Four cables, 4.5 and 5 mm thick, pass through the centre of a robot's forearm joint and twist by 180° each way. They must not touch the reducer's input hub and pulley, which spin round them at up to 2,750 rpm in a 21 mm bore. Measured back from the reducer's output face, that bore ends 64 mm behind. The heads of the pulley's six M3 screws spin round its mouth, 11 mm from the axis, and stand 3 mm further back. In front, the forearm's wall bolts against the output face; it is 10 mm thick, with a 19 mm reamed hole and a recess 34.4 mm across and 2 mm deep on the reducer's side. A rubber bush made for a 16 mm bore, 8 mm long, grips the cables at the wall. 300 joints are built a year.

The cables rub on this guard as they twist, so I turn it from acetal, which slides well and does not wear their jackets. The bush sets the bore at 16 mm, and the four cables, some 13 mm across as a bundle, lie loosely in it behind the bush.

Outside, the tube is 18.9 mm, which leaves 1 mm all round to the spinning bore and a wall of 1.45 mm. It runs 70 mm back from the output face, about 6 mm past the end of that bore and 3 mm past the screw heads, so no cable can reach the moving edge. The tube's own bore is rounded to 0.8 mm at its rear edge, just where the cables bend out of it and rub as the joint turns: a sharp edge would cut into their jackets.

The front spigot is 19.08 mm for a light press into the forearm's hole, and ends flush with the wall. A 34 mm flange, 1.8 mm thick, lies on the floor of the recess and is trapped when forearm and reducer are bolted together, so the tube needs no screws. It stays 0.2 mm short of the output face. Were it as thick as the recess is deep, a tenth too much would hold the forearm off that face, and its screws would clamp on acetal, which creeps and lets them slacken. The press fit keeps it from rattling.

CAD program (OpenSCAD, mm):

```openscad
// J4 cable tube.

$fn = 96;

lead_in = 0.5;

// pressed into the forearm
d = 19;
tight = 0.08;
bore_d = 16;
flange = 34;
thick = 2;    // depth of the flange's recess
gap = 0.2;    // from the flange to the reducer's output, so that no screw clamps on it
front = 10;
back = 70;
edge = 0.8;   // radius where the cables bend out of the bore

module j4_tube_section() {
    r = (d - 0.1) / 2;
    spigot = (d + tight) / 2;
    bore = bore_d / 2;

    polygon(concat(
        [
            [r - lead_in, -back],
            [r, lead_in - back],
            [r, gap],
            [flange / 2, gap],
            [flange / 2, thick],
            [spigot, thick],
            [spigot, front - lead_in],
            [spigot - lead_in, front],
            [bore, front]
        ],
        // the bore's rear edge
        [for (i = [0 : 12]) let (a = 180 + i * 90 / 12)
            [bore + edge + edge * cos(a), edge - back + edge * sin(a)]]
    ));
}

rotate_extrude() j4_tube_section();
```
